- The fixed half of a robot's base-joint hard stop. A steel nose, swinging round with the arm, strikes it from either side with up to 6.5 kN.
- Datum: top of the reducer's flange, on the joint's axis.
- Flange: M4 screws every 30° on a 102 mm circle. A hardened 4 mm dowel stands midway between two of them, 12 mm high.
- The reducer's body, 90 mm across, rises inside that circle.
- The nose sweeps radii 43 to 59, with its underside 7.5 mm up. Its striking faces are radial and meet the block 4.5° either side of the dowel.
- A turntable turns overhead, 13 mm up.
- Enclosed and dry; 1,500 a year.

A blow of 6.5 kN on a part this small calls for a strong steel, so I mill it from 42CrMo4. In plan it is an arc 11 mm wide that spans the dowel and the two screws beside it, with 0.5 mm to the reducer's body.

It is 12.5 mm high, 0.5 under the turntable. Both ends are cut down to 7 mm, so the nose clears them by 0.5 mm, and the M4 heads are sunk in pockets with 3 mm of steel below. What stands between is the lug, with radial flanks 4.5° either side. The nose meets it over 5 x 11 mm, so the pressure is 6,500 / 55 = 118 MPa.

The dowel runs up through the lug and takes the shear: 6,500 / 12.57 = 517 MPa, which is why it must be a hardened one. The blow lands about 10 mm up and tries to tip the block. The further screw then holds about 2 kN, within a high-strength M4.

The part in CadQuery (millimetres):

```python
"""J1 stop block."""

import math
import cadquery as cq

# the size 25 reducer
flange, pcd, screws, m, body = 9, 102, 12, 4, 90
J1_SEAT = 237
lug, block, pin = 4.5, 11, 4
STOP_FLOOR = 3
STOP_AIR = 0.5
TABLE_Z = (259, 281)
CLEARANCE = {3: 3.4, 4: 4.5, 5: 5.5, 8: 9}


def polar(r, degrees, about=(0, 0)):
    return about[0] + r * math.cos(math.radians(degrees)), about[1] + r * math.sin(math.radians(degrees))


def ring(d, angles):
    return [polar(d / 2, a) for a in angles]


def lug_flanks(cutter, top, depth):
    """Two straight cuts leave a lug on +x, with flanks that point at the joint's axis."""
    return [
        cq.Workplane("XY", origin=(pcd / 2, s * cutter / 2, top - depth))
        .slot2D(20 + cutter, cutter)
        .extrude(depth)
        .rotate((0, 0, 0), (0, 0, 1), s * lug)
        for s in (-1, 1)
    ]


def stop_plan(wide):
    """A stop block lies on the reducer's flange, over the dowel and under the two screws beside it."""
    middle = body + 2 * STOP_AIR + wide
    half = 180 / screws
    right, left = ring(middle, (-half, half))
    inner = ring(middle - wide, (-half, 0, half))
    outer = ring(middle + wide, (half, 0, -half))
    return (
        cq.Workplane("XY")
        .moveTo(*inner[0])
        .threePointArc(inner[1], inner[2])
        .threePointArc(polar(wide / 2, half + 90, left), outer[0])
        .threePointArc(outer[1], outer[2])
        .threePointArc(polar(wide / 2, -half - 90, right), inner[0])
        .close()
    )


top = TABLE_Z[0] - J1_SEAT - STOP_AIR - flange
head = STOP_FLOOR + m

stop = stop_plan(block).extrude(top)
for flank in lug_flanks(16, top, top - head):
    stop = stop.cut(flank)

# screws, with their heads sunk below the flanks' floor
stop = (
    stop.copyWorkplane(cq.Workplane("XY", origin=(0, 0, head)))
    .pushPoints(ring(pcd, (-180 / screws, 180 / screws)))
    .cboreHole(CLEARANCE[m], 2 * m, m)
)

# dowel
stop = (
    stop.copyWorkplane(cq.Workplane("XY", origin=(0, 0, top)))
    .pushPoints([(pcd / 2, 0)])
    .hole(pin)
)

result = stop
```
